A small indoor parcel robot stands at the rear on a bought swivel castor, and this part hangs that castor from four posts; 2,000 are needed a year. Taking the swivel axis as datum, the posts stand at ±22 mm along and ±38 mm across the robot, are 10 mm across flats and take M5 screws from above, and their tops are level with the castor's 42 × 42 mm top plate, which is 2 mm thick, takes four M4 × 6 screws from below on a 32 mm square and needs 16 mm of free room round its king pin. The castor pushes up with about 70 N at worst, and the battery's clamp leaves 31 mm free ahead of the axis.

Posts and castor meet the same level, so one flat plate does the job. It is laser cut from 6061 aluminium, and the four castor holes are then tapped in a jig.

The plate is 4 mm thick. An M4 × 6 screw through the castor's 2 mm top plate then has 4 mm of thread and ends flush, with no nut to hold.

Treated as a beam of 76 mm between the posts, it sees 70 × 76/4 = 1,330 N mm. Beside the 16 mm king-pin hole 42 mm of width remain, which gives about 12 MPa, so strength does not set the thickness.

The outline is 58 × 90 mm. That leaves 7 mm from each post screw's centre to the edges, and the 7 mm corners run concentric with those 5.5 mm holes. Towards the battery clamp the plate reaches 29 of the 31 mm.

CAD program (CadQuery, mm):

```python
"""Rear castor plate."""

import cadquery as cq

FRAME_T = 4
CASTOR_HOLES = 32
CASTOR_POSTS = (44, 76)
CASTOR_PLATE = (58, 90)
KING_PIN_ROOM = 16


plate = (
    cq.Workplane("XY")
    .box(*CASTOR_PLATE, FRAME_T, centered=(True, True, False))
    .edges("|Z")
    .fillet(7)
    .faces(">Z")
    .workplane(origin=(0, 0, FRAME_T))
    .tag("top")
    .hole(KING_PIN_ROOM)
    .workplaneFromTagged("top")
    .rarray(*CASTOR_POSTS, 2, 2)
    .hole(2 * 2.75)
    .workplaneFromTagged("top")
    .rarray(CASTOR_HOLES, CASTOR_HOLES, 2, 2)
    .hole(2 * 2)
)

result = plate
```
